If its drive fails, the lifting ram of a panel gantry runs into a hydraulic absorber at each end of its stroke. I need the mount that holds one absorber upright on the carriage plate.

Measure from the plate's front face. The ram's back passes 52 mm away. The stop block on it covers 7 to 52 mm from the plate, and the absorber's 25 mm head must land fully on it.

The absorber body is threaded M33 x 1.5 over 125 mm. It is held by two lock rings, 40 mm across and 6.5 mm thick, and its body stands 30 mm out of the mount toward the stop. Other parts leave 28 mm free on each side of its axis.

A hit brings 370 J over a stroke of 48 mm. It should be rare, but the mount must survive it unbent. Make 80 a year.

370 J over 48 mm is a push of 7.7 kN along the absorber, so this wants a solid block close to the plate. I saw it from S235 flat bar, bevel its foot, drill it and weld it on.

The lock rings decide where the axis goes. With a radius of 20 mm they need more than that from the plate, so the axis lies at 23 mm. The rings then clear the plate by 3 mm, and the head covers 10.5 to 35.5 mm, inside the stop block.

The block is 50 mm wide and stands 45 mm off the plate, 7 mm short of the ram. It is 40 mm long along the axis. At its foot the push bends it by 7,700 × 23 / (50 × 40² / 6) = 13 MPa.

The weld carries more. A bead across the end faces would fill the 3 mm under the rings and keep them from seating, so only the two 40 mm sides are welded. Each has a 6 mm bevel along its foot, to be filled flush, as the free 28 mm leave only 3 mm for a fillet. With 4 mm of throat counted, the push bends these welds by 7,700 × 23 / (2 × 4 × 40² / 6) = 83 MPa and shears them by 24 MPa, well below the 235 MPa at which the steel yields.

The hole is a plain 34 mm. The two rings clamp from both faces and set the absorber's position, so no fine thread has to be cut in a welded part.

CAD program (CadQuery, mm):

```python
"""Absorber lug."""

import cadquery as cq

LUG_L, LUG_W, LUG_H, LUG_AXIS, LUG_HOLE = 40, 50, 45, 23, 34
LUG_BEVEL = 6  # for the welds along its two sides, filled flush


def absorber_lug(w, h, axis):
    """Is welded to the carriage plate by its -y side; the origin is on the absorber's axis, in the face toward the stop."""
    return (
        cq.Workplane("XY")
        .box(w, h, LUG_L, centered=(True, False, False))
        .translate((0, -axis, -LUG_L))
        .edges("|Z and <Y")
        .chamfer(LUG_BEVEL)
        .cut(cq.Workplane("XY").circle(LUG_HOLE / 2).extrude(-LUG_L))
    )


result = absorber_lug(LUG_W, LUG_H, LUG_AXIS)
```
